Two small connectors hold the cabin of a toy rover on its frame, so that a child can pull it off and push it back.

- Datum: the plane on which the cabin's post stands, 0.1 mm above the frame beam.
- Below: the beam has a 5 mm through hole, 8.8 mm long, with a seat 6.2 mm wide and 0.9 mm deep at each mouth.
- Above, on the same axis: the post's bore narrows from 5.0 mm near its foot to 4.86 mm. From 7.3 to 9.0 mm up it is 4.76 mm.
- The post should grip with about 30 N. The beam joint should hold about as much and still come apart by hand.
- The cabin weighs 28 g.
- Yearly need: 200,000.

One end must snap and the other must slide with a steady grip, so the two ends differ. Downward goes a split peg, 5.08 mm thick, with a 3 mm bore and barbs 5.76 mm over that spring out into the beam's far seat. A 6 mm collar fills the near seat.

Upward goes a cross, 4.8 mm over arms 1.8 mm thick and 8.9 mm tall. In the post's 4.76 mm land it is squeezed by 0.04 mm. A full round would touch all the way; the cross touches on four tips, about half the circumference, so the post can give between them. A 0.4 mm bevel leads it in.

Acetal suits the flexing legs and slides well. The pin is moulded lying in the parting, with one core pin for the peg's bore.

CAD program (CadQuery, mm):

```python
"""Axle pin, drawn lying along x: x = 0 is the datum, and +x points up into the post."""

import math
import cadquery as cq

PITCH = 9
GAP = 0.1  # a piece ends this far inside its grid cell
DRAFT = 0.6
SEAT_DEPTH = 0.9
PIN_D, PIVOT_D, PIN_BORE, COLLAR_D = 5.08, 4.8, 3, 6  # a pin is snug in its hole, a pivot turns freely
BARB_D, BARB_W, BARB_RAMP, BARB_PLAY = 5.76, 3.2, 0.3, 0.03  # about 30 N push a pin home or draw it out, so that the kit comes apart
PIN_SLOT, PIN_SLOT_DEPTH = 1.3, 7.5
AXLE_D, AXLE_ARM = 4.8, 1.8
LEAD_IN = 0.4


def turned(points):
    """A body of revolution about x through points (x, r)."""
    return cq.Workplane("XY").polyline(points).close().revolve(360, (0, 0, 0), (1, 0, 0))


def peg():
    """A split peg along x, from the border of two cells through one more. Each leg ends in a barb with a ramp both ways."""
    r, end, collar = PIN_D / 2, PITCH - GAP, GAP + SEAT_DEPTH - BARB_PLAY
    barb, tip = end - SEAT_DEPTH + BARB_PLAY, [(end, PIVOT_D / 2 - 0.05), (end, 0)]
    barbs = turned(
        [(barb, 0), (barb, r), (barb + BARB_RAMP, BARB_D / 2), (barb + BARB_RAMP + 0.1, BARB_D / 2), *tip]
    ).intersect(cq.Workplane("XY").box(3 * end, 2 * BARB_D, BARB_W))  # a barb stands out only where its leg can give
    shank = turned([(0, 0), (0, COLLAR_D / 2), (collar, COLLAR_D / 2), (collar, r), (barb + BARB_RAMP, r), *tip])
    bore = turned([(0, 0), (0, PIN_BORE / 2 - end * math.tan(math.radians(DRAFT))), (end, PIN_BORE / 2), (end, 0)])
    slot = cq.Workplane("XY").box(2 * PIN_SLOT_DEPTH, PIN_SLOT, 2 * BARB_D).translate((end, 0, 0))
    return barbs.union(shank).cut(bore).cut(slot)


def axle(length):
    """A cross axle along x, from the origin."""
    r = AXLE_D / 2
    cross = (
        cq.Workplane("YZ")
        .rect(AXLE_D + 1, AXLE_ARM)
        .extrude(length)
        .union(cq.Workplane("YZ").rect(AXLE_ARM, AXLE_D + 1).extrude(length))
    )
    blank = turned([(0, 0), (0, r - LEAD_IN), (LEAD_IN, r), (length - LEAD_IN, r), (length, r - LEAD_IN), (length, 0)])
    return cross.intersect(blank)


result = (
    peg()
    .rotate((0, 0, 0), (0, 0, 1), 180)
    .union(axle(PITCH + LEAD_IN - GAP).translate((-LEAD_IN, 0, 0)))
    .union(cq.Workplane("YZ").circle(COLLAR_D / 2).extrude(-SEAT_DEPTH))
)
```
